We need the lower cover of a hand-held-size treatment head on a cart's arm, 40 a year. Datum: the ball joint behind the head, x to the nose, z up.

The upper cover ends just above z = 10, is up to 116 mm wide and runs from x = 38 to 322. Leave a seam of 0.5 mm. Both covers seat on an aluminium chassis, underside at z = -2. Four 2.9 x 16 screws pass up through your part and the chassis at (84, ±41) and (294, ±27).

A circuit board with plugs and leads hangs under the chassis between x = 116 and 192, down to z = -30. In the nose, four 1.7 mm screw heads stick out under the chassis, at (300.5, ±7.5), (261, 3.5) and (261, 20.5). A 20 mm wide arm lug comes in through the rear wall, where it lies between z = -28 and -5, and runs on under the chassis to x = 86. An M8 lead socket sits beside it at (42, -22, -12), facing back and slightly sideways. The nose should be slim, since it is close to the patient. It is wiped with disinfectant.

Curved outside, with columns and an angled socket seat inside, this would need an expensive mould. Sintered PA12, painted, suits 40 a year. The skin is 3 mm.

The belly reaches z = -36, so its inside at -33 clears the leads. Past x = 196 it ramps up to -7, which keeps the nose slim. The edge stops at z = 9.75, and the cover seats on the chassis through its columns, so tolerances end up in the seam and not in the screws.

The four columns are 10 mm across. Each screw head sits in a 6.4 mm well, 2.5 mm below the chassis. Under the nose only 2 mm is left between chassis and skin, so four 7 mm pockets, 1 mm into the skin and down to z = -5, give the screw heads air and leave 2 mm of wall. Without pockets the heads would have 0.3 mm of air, which is no more than the tolerance of sintering, and the cover could land on them and not on its columns.

A 21 mm slot lets the lug in. It is open at the top, since the cover goes on from below, and ends at z = -29, just under the lug. If it ran on into the belly, the head would be open below the lug, and disinfectant could run in to the circuit board. It could also run in above the lug, where the slot leaves a window about 15 mm high. So the lug's designer is asked to glue a plug of closed-cell foam onto the lug, 22 mm wide, 18 mm high and 6 mm thick, with its foot cut to the lug's slope, to fill the window. That leaves a gap of 0.5 mm at each side of the lug, as wide as the seam, and about 1 mm below it. The socket has a flat seat of its own, square to its axis, with an 8.3 mm hole.

The part in build123d (millimetres):

```python
"""Head bottom."""

import functools
from build123d import *

UP, DOWN = (Align.CENTER, Align.CENTER, Align.MIN), (Align.CENTER, Align.CENTER, Align.MAX)


def aim(at, way, across=None):
    """A place at a point, with its z along a direction."""
    return Location(Plane(origin=at, x_dir=across, z_dir=way))


COVER_T = 3
BEAM_T = 20
LEAD_HOLE = 8.3
HEAD_PLAN = [(38, 0), (46, 31), (72, 54), (115, 57), (165, 50), (212, 42), (262, 43), (322, 45)]  # along, half width
HEAD_TOP, HEAD_BELLY, HEAD_CHIN, HEAD_STEP, HEAD_SPLIT, HEAD_EDGE = 34, -36, -7, 24, 10, 6
HEAD_SEAM = 0.5  # both covers seat on the chassis, and not on each other
CHASSIS_Z, CHASSIS_T = 2, 4
FIXED_NEST_X = 302
FOOT_X = FIXED_NEST_X - 3.5
FOOT_SCREWS = [(FOOT_X + 2, y) for y in (-7.5, 7.5)]
FRONT_BLOCK_SCREWS = [(261, y) for y in (3.5, 20.5)]
HEAD_SCREWS = [(84, -41), (84, 41), (294, -27), (294, 27)]
HEAD_SOCKET = aim((41.8, -22, -12), (-0.94, -0.34, 0))


def rounded(corners):
    """A sketch through (x, y, radius) corners."""
    with BuildSketch() as sketch:
        Polygon(*[c[:2] for c in corners], align=None)
        for x, y, radius in corners:
            if radius:
                fillet(sketch.vertices().sort_by_distance((x, y, 0))[0], radius)
    return sketch.sketch if sketch.face().normal_at().Z > 0 else Sketch([-sketch.face()])


def block(x, y, z):
    """A box between two values on each axis."""
    x, y, z = sorted(x), sorted(y), sorted(z)
    return Solid.make_box(x[1] - x[0], y[1] - y[0], z[1] - z[0], Plane((x[0], y[0], z[0])))


def across(sketch, y0, y1):
    """A side view (x, z) drawn out from y0 to y1."""
    with BuildPart() as piece:
        extrude(Plane.XZ.offset(-y0) * sketch, amount=y1 - y0, dir=(0, 1, 0))
    return piece.part


def grown(sketch, by):
    with BuildSketch() as larger:
        add(sketch)
        if by:
            offset(amount=by, kind=Kind.ARC if by > 0 else Kind.INTERSECTION)
    return larger.sketch


def shifted(points, by, count=90):
    """Points on a curve that runs at a distance beside the spline through the given ones."""
    line = Edge.make_spline([Vector(*p) for p in points])
    return [line.position_at(k / count) + line.tangent_at(k / count).cross(Vector(0, 0, 1)) * by for k in range(count + 1)]


def head_body(inset):
    nose = HEAD_PLAN[-1][0] - inset
    with BuildPart() as head:
        with BuildSketch(Plane.XY.offset(-60)) as plan:
            with BuildLine():
                rim = Spline(*shifted([*[(x, -y) for x, y in HEAD_PLAN[:0:-1]], *HEAD_PLAN], inset, 40))
                Line(rim @ 1, rim @ 0)
            make_face()
            split(bisect_by=Plane.YZ.offset(nose - 0.5), keep=Keep.BOTTOM)
            fillet(plan.vertices(), 16 - inset)
        extrude(amount=120)
        side = rounded([(0, HEAD_BELLY, 0), (196, HEAD_BELLY, 30), (226, HEAD_CHIN, 20), (340, HEAD_CHIN, 0), (340, HEAD_STEP, 0), (281, HEAD_STEP, 10), (269, HEAD_TOP, 10), (0, HEAD_TOP, 0)])
        add(across(grown(side, -inset), -70, 70), mode=Mode.INTERSECT)
        fillet(head.edges().filter_by(lambda edge: not (edge.geom_type == GeomType.LINE and (abs((edge % 0).Z) > 0.99 or abs((edge % 0).Y) > 0.99 and edge.center().X < nose - 5))), HEAD_EDGE - inset)
    return head.part


@functools.cache
def head_case():
    with BuildPart() as case:
        add(head_body(0))
        add(head_body(COVER_T), mode=Mode.SUBTRACT)
    return case.part


under = CHASSIS_Z - CHASSIS_T
with BuildPart() as bottom:
    add(head_case())
    split(bisect_by=Plane.XY.offset(HEAD_SPLIT - HEAD_SEAM / 2), keep=Keep.BOTTOM)
    for (x, y), floor in zip(HEAD_SCREWS, (HEAD_BELLY, HEAD_BELLY, HEAD_CHIN, HEAD_CHIN)):
        with Locations((x, y, under)):
            Cylinder(5, under - floor - 1, align=DOWN)
            Cylinder(1.7, 10, align=DOWN, mode=Mode.SUBTRACT)
            with Locations((0, 0, -2.5)):
                Cylinder(3.2, 40, align=DOWN, mode=Mode.SUBTRACT)
    add(block((20, 52), (-BEAM_T / 2 - 0.5, BEAM_T / 2 + 0.5), (-29, HEAD_SPLIT)), mode=Mode.SUBTRACT)  # the lug comes in here, and its foam plug fills the slot above it
    with Locations(*[(*p, under) for p in FOOT_SCREWS + FRONT_BLOCK_SCREWS]):  # air for the screw heads
        Cylinder(3.5, 3, align=DOWN, mode=Mode.SUBTRACT)
    with Locations(HEAD_SOCKET):  # the socket's seat
        Cylinder(7.5, COVER_T, align=DOWN)
        Cylinder(7, 10, align=UP, mode=Mode.SUBTRACT)
        Cylinder(LEAD_HOLE / 2, 20, mode=Mode.SUBTRACT)
        with Locations((0, 0, -COVER_T)):
            Cylinder(5.5, 8, align=DOWN, mode=Mode.SUBTRACT)

result = bottom.part
```
